The base is the fixed half of a handling robot's vertical first axis, in dusty halls; 1,500 a year. From that axis at the pedestal's top, x forward, it meets four M16 at x, y = ±130; at z = 211 a reducer end 176 across, with six M12 on a 140 circle (first at 30°) and a grease port at x = 58; at z = 202 a 55 mm cable pipe with four M4 on a 68 circle; at z = 212 a stop block with two M10 at x = −127, y = ±32; at x = −155 a 208 by 200 connector plate with M8 at y = ±92, z = 22 and 198; at x = −145 a cable bracket with M5 at y = −32 and −21, z = 22, and an M5 earth screw at y = −58, z = 22; and at x = 136 a grease nipple M10 × 1 at y = 0, z = 202. It bears 1.8 kN·m of tilt and 1.2 of twist, leads cables from plate to pipe, and is lined up by its foot's sides.

The cables need a hollow body and the reducer a stiff seat, so I cast it in grey iron round one core and machine the faces.

The drum is 280 mm across with an 8 mm wall. As a full ring it sees 1.8 kN·m / 452,000 mm³ = 4 MPa from the tilt, so strength doesn't set the wall. The top is 27 mm thick under the reducer. That takes M12 threads 19 deep and leaves them closed toward the cable room. A shallow 176 mm recess centres the reducer, and a drilled way brings grease to its port from a nipple at the front.

At the rear the wall is open, 164 by 152 mm, for the connectors and for hands. The foot is relieved underneath between a front and a rear pad, so only these are milled and bear on the pedestal. Four small pads on its sides are milled 304 mm apart, as faces to line the robot up by.

CAD program (build123d, mm):

```python
"""Base."""

import functools
from math import atan2, cos, radians, sin, tan
from typing import NamedTuple
from build123d import *

class Holes(NamedTuple):
    """Like holes in the face that looks toward `side` and lies at `at`."""
    side: str
    at: float
    spots: list
    d: float
    depth: float
    kind: str = "drill"  # drill, ream or tap
    through: bool = True
    seat: tuple = ()  # counterbore: diameter, depth
    sink: float = 0  # countersink's diameter
    fine: float = 0  # pitch of a fine thread

    @property
    def pitch(self):
        return self.fine or PITCH[self.d]


class Bore(NamedTuple):
    """A round seat, milled from `top` to `floor`."""
    side: str
    centre: tuple
    d: float
    top: float
    floor: float
    lead: float = 0  # lead-in chamfer


class Flat(NamedTuple):
    """All that stands above `floor` inside the outline is milled away."""
    side: str
    corners: list
    top: float
    floor: float


def sign(side):
    return -1 if side[0] == "-" else 1


def polar(r, angle, centre=(0, 0)):
    return centre[0] + r * cos(radians(angle)), centre[1] + r * sin(radians(angle))


def ring(r, count, first=0, centre=(0, 0)):
    return [polar(r, first + 360 * k / count, centre) for k in range(count)]


def grid(us, vs):
    return [(u, v) for u in us for v in vs]


def rect(u0, u1, v0, v1, r=0):
    return [(u0, v0, r), (u1, v0, r), (u1, v1, r), (u0, v1, r)]


MIDDLE = (0, 0)
PITCH = {3: 0.5, 4: 0.7, 5: 0.8, 6: 1, 8: 1.25, 10: 1.5, 12: 1.75, 16: 2}
CLEAR = {3: 3.4, 4: 4.5, 5: 5.5, 6: 6.6, 8: 9, 10: 11, 12: 13, 16: 18}
DRAFT, DRILL_POINT = 1.2, 140
FOOT_BOLTS = grid((-130, 130), (-130, 130))
FOOT, FOOT_TOP, DRUM_R, BASE_TOP, BASE_BACK, BOX_HALF, BASE_WALL = 150, 14, 140, 215, -155, 105, 8
J1_SEAT = 211
J1_CARRIER_D = 176
J1_CARRIER_BOLTS, PIPE_BOLTS = ring(70, 6, 30), ring(34, 4, 45)
PIPE_HOLES = Holes("-Z", 202, PIPE_BOLTS, CLEAR[4], 4)
STOP_R, NIPPLE_Z, GREASE_WAY = 127, 202, (58, 0)
STOP_BOLTS, PANEL_BOLTS = grid([-STOP_R], (-32, 32)), grid((-92, 92), (22, 198))
SILL, SILL_BOLTS, BASE_EARTH = BASE_BACK + 10, grid((-32, -21), [22]), (-58, 22)  # the recess behind the connector plate
DATUM_PADS, DATUM_Y = [rect(x - 10, x + 10, -1.5, FOOT_TOP + 0.5) for x, _ in FOOT_BOLTS[::2]], FOOT + 2  # milled faces on the foot's sides, by which it is lined up
BASE_CUTS = {
    "foot": Flat("-Z", rect(-170, 170, -160, 160), -8, 0),
    "foot holes": Holes("-Z", 0, FOOT_BOLTS, CLEAR[16], 18),
    "datum pads": [Flat(side, pad, sign(side) * (DATUM_Y + 3), sign(side) * DATUM_Y) for side in ("+Y", "-Y") for pad in DATUM_PADS],
    "bolt seats": [Bore("+Z", p, 30, 20, FOOT_TOP) for p in FOOT_BOLTS],
    "reducer seat": Bore("+Z", MIDDLE, J1_CARRIER_D, BASE_TOP + 1, J1_SEAT),
    "pipe seat": Bore("+Z", MIDDLE, 80, J1_SEAT, PIPE_HOLES.at, 0.5),
    "pipe ring seat": Bore("+Z", MIDDLE, 60.4, PIPE_HOLES.at, PIPE_HOLES.at - 1.5),
    "pipe bore": Bore("+Z", MIDDLE, 55, PIPE_HOLES.at - 1.5, 183, 0.3),
    "stopper seat": Flat("+Z", rect(-STOP_R - 14, -STOP_R + 14, -50, 50, 10.5), BASE_TOP + 1, 212),
    "reducer threads": Holes("+Z", J1_SEAT, J1_CARRIER_BOLTS, 12, 19, "tap", False),
    "pipe threads": Holes("+Z", PIPE_HOLES.at, PIPE_BOLTS, 4, 8, "tap", False),
    "stopper threads": Holes("+Z", 212, STOP_BOLTS, 10, 18, "tap", False),
    "grease riser": Holes("+Z", J1_SEAT, [GREASE_WAY], 6, 8, through=False),
    "back": Flat("-X", rect(-160, 160, -10, 220), -165, BASE_BACK),
    "panel threads": Holes("-X", BASE_BACK, PANEL_BOLTS, 8, 15, "tap", False),
    "sill": Flat("-X", rect(-70, -6, 13, 42, 8.5), BASE_BACK, SILL),
    "sill threads": Holes("-X", SILL, [*SILL_BOLTS, BASE_EARTH], 5, 10, "tap", False),
    "nipple seat": Flat("+X", rect(-40, 40, 190, 230), 145, 136),
    "grease way": Holes("+X", 136, [(0, NIPPLE_Z)], 9, 82, through=False),
    "nipple thread": Holes("+X", 136, [(0, NIPPLE_Z)], 10, 9, "tap", False, fine=1),
}
CUT, KEEP = Mode.SUBTRACT, Mode.INTERSECT


def spot(axis, w, u=0, v=0):
    """The point at w along the axis and (u, v) across it."""
    return Vector({"X": (w, u, v), "Y": (u, w, v), "Z": (u, v, w)}[axis[-1]])


def face_plane(side, w, u=0, v=0):
    return Plane(spot(side, w, u, v), spot(side, 0, 1, 0), spot(side, sign(side)))


def turns(corners):
    """For each corner of an outline: its point, its radius, the directions in and out, and the angle turned (to the left is plus)."""
    points = [Vector(*p[:2]) for p in corners]
    for k, p in enumerate(points):
        a, b = (p - points[k - 1]).normalized(), (points[(k + 1) % len(points)] - p).normalized()
        yield p, (*corners[k], 0)[2], a, b, atan2(a.cross(b).Z, a.dot(b))


def inset(corners, by):
    """The outline moved inward."""
    hand = 1 if sum(t[4] for t in turns(corners)) > 0 else -1
    moved = []
    for p, r, a, b, angle in turns(corners):
        q = p + Vector(-(a + b).Y, (a + b).X) * (hand * by / (1 + a.dot(b)))
        moved.append((q.X, q.Y, r and max(r - by * (1 if angle * hand > 0 else -1), 0)))
    return moved


def rounds(corners):
    """Start, middle and end of the arc at each corner, and its radius (minus where it turns right)."""
    for p, r, a, b, angle in turns(corners):
        reach = r * tan(abs(angle) / 2)
        middle = p + (b - a).normalized() * (r / cos(angle / 2) - r) if r else p
        yield p - a * reach, middle, p + b * reach, r if angle > 0 else -r


def sketch(axis, w, corners):
    """A face through corners (u, v, radius), at w along the axis."""
    arcs, edges = [[spot(axis, w, p.X, p.Y) for p in arc[:3]] for arc in rounds(corners)], []
    for k, (start, middle, end) in enumerate(arcs):
        if (start - arcs[k - 1][2]).length > 1e-5:
            edges.append(Edge.make_line(arcs[k - 1][2], start))
        if (end - start).length > 1e-5:
            edges.append(Edge.make_three_point_arc(start, middle, end))
    return Face(Wire(edges))


def prism(axis, corners, a, b, mode=Mode.ADD):
    extrude(sketch(axis, a, corners), abs(b - a), spot(axis, b - a).normalized(), mode=mode)


def disc(axis, d, a, b, centre=MIDDLE, mode=Mode.ADD):
    with Locations(face_plane("+" + axis[-1], (a + b) / 2, *centre)):
        Cylinder(d / 2, abs(b - a), mode=mode)


def spun(profile, axis="Z", centre=MIDDLE, mode=Mode.ADD):
    """Revolves a profile of (radius, place along the axis, corner radius)."""
    side = "-Y" if axis == "Y" else "+" + axis
    plane = face_plane(side, 0, *centre)
    section = sketch("Y", 0, [(p[0], sign(side) * p[1], *p[2:]) for p in profile])
    revolve(plane * section, Axis(plane.origin, plane.z_dir), mode=mode)


def lofted(axis, sections, edges=(0, 0)):
    """A solid through outlines (w, corners), with the rims of its first and last face rounded."""
    with BuildPart() as lump:
        loft([sketch(axis, w, corners) for w, corners in sections], ruled=True)
        for (w, _), r in zip((sections[0], sections[-1]), edges):
            if r:
                fillet(lump.edges().filter_by_position(getattr(Axis, axis), w - 0.01, w + 0.01), r)
    return lump.part


def drafted(axis, corners, a, parting, b, edges=(0, 0), draft=DRAFT):
    """A lump from a to b that has its full outline at the parting and draws in to both sides."""
    return lofted(axis, [(w, inset(corners, abs(w - parting) * tan(radians(draft)))) for w in dict.fromkeys((a, parting, b))], edges)


def drilled(h):
    """Diameter and depth of the drill that goes ahead of a tap or reamer."""
    d = {"drill": h.d, "ream": round(h.d) - 0.2, "tap": h.kind == "tap" and round(h.d - h.pitch + 0.01, 1)}[h.kind]
    return d, h.depth + (0 if h.through or h.kind == "drill" else 1 if h.kind == "ream" else 2 * h.pitch)


def machine(*features):
    """Cuts holes, bores and flats into the piece that is being built."""
    for f in features:
        if isinstance(f, list):
            machine(*f)
        elif isinstance(f, Flat):
            prism(f.side[1], f.corners, f.top, f.floor, CUT)
        else:
            if isinstance(f, Bore):
                r, deep, top, spots = f.d / 2, abs(f.floor - f.top), f.top, [f.centre]
                wall = ([(r + f.lead, 0), (r, f.lead)] if f.lead else [(r, 0)]) + [(r, deep), (0, deep)]
            else:
                r, (core, deep), top, spots = f.d / 2, drilled(f), f.at, f.spots
                wall = [(f.seat[0] / 2, 0), (f.seat[0] / 2, f.seat[1]), (r, f.seat[1])] if f.seat else [(f.sink / 2, 0), (r, f.sink / 2 - r)] if f.sink else [(r, 0)]
                wall += [(r, f.depth)] + [(core / 2, f.depth), (core / 2, deep)] * (deep > f.depth)
                wall += [(0, deep + (0 if f.through else core / 2 / tan(radians(DRILL_POINT / 2))))]
            cutter = Solid.revolve(sketch("Y", 0, [(0, 0)] + [(x, -z) for x, z in wall]), 360, Axis.Z)
            with Locations(*[face_plane(f.side, top, *p) for p in spots]):
                add(cutter, mode=CUT)


@functools.cache
def base_outside():
    """The base as cast; it parts at y = 0."""
    rear, slope = BASE_BACK - 5, tan(radians(DRAFT))
    with BuildPart() as half:
        disc("Z", 2 * DRUM_R, 10, BASE_TOP + 5)
        prism("Z", [(rear, 0), (-60, 0), (-60, BOX_HALF), (rear + BOX_HALF * slope, BOX_HALF)], 10, BASE_TOP + 5)
        prism("X", [(0, 0), (FOOT, 0), (FOOT, BASE_TOP - FOOT * slope), (0, BASE_TOP)], -170, 170, KEEP)
        fillet(half.edges().filter_by(Axis.Z).filter_by_position(Axis.X, -100, -85), 20)
        fillet([e for e in half.faces().sort_by(Axis.Z)[-1].edges() if e.center().Y > 60], 5)
        # Foot: two pads with a shallow relief between them
        foot = [(rear, -5), (-91, -5), (-86, 2), (86, 2), (91, -5), (FOOT + 3, -5), (FOOT + 3, 18, 5), (rear, 18)]
        add(drafted("Y", foot, 0, 0, FOOT))
        prism("Z", [(FOOT + 5, FOOT - 14), (FOOT + 5, FOOT + 1), (FOOT - 10, FOOT + 1)], -6, 20, CUT)
        prism("Z", [(rear - 2, FOOT - 17), (rear + 16, FOOT + 1), (rear - 2, FOOT + 1)], -6, 20, CUT)
        for pad in DATUM_PADS:
            add(drafted("Y", pad, FOOT - 1, FOOT - 1, DATUM_Y + 2))
        for x0, x1 in ((9, 76), (-76, -9)):  # two recesses in the flank
            add(drafted("Y", rect(x0, x1, 139, 171, 8), 120, 142, 142, (3, 0), 4), mode=CUT)
        mirror(about=Plane.XZ)
    return half.part


@functools.cache
def base_room():
    inner = DRUM_R - BASE_WALL
    with BuildPart() as room:
        spun([(0, -8), (118, -8), (118, 16, 4), (inner, 24, 6), (inner, 188, 6), (96, 194, 6), (88, 184, 6), (24, 184, 3), (24, 218), (0, 218)])
        for s in (1, -1):  # the wall steps in behind the recesses
            prism("X", [(s * 140, 110), (s * 112, 134, 6), (s * 112, 200), (s * 140, 200)], -100, 100, CUT)
        prism("X", rect(-82, 82, 32, 184, 10), BASE_BACK - 8, -60)
    return room.part


outside = base_outside()
rooms = [base_room()]
cuts = BASE_CUTS

with BuildPart() as piece:
    add(outside)
    for room in rooms:
        add(room, mode=CUT)
    machine(*cuts.values())

result = piece.part
```
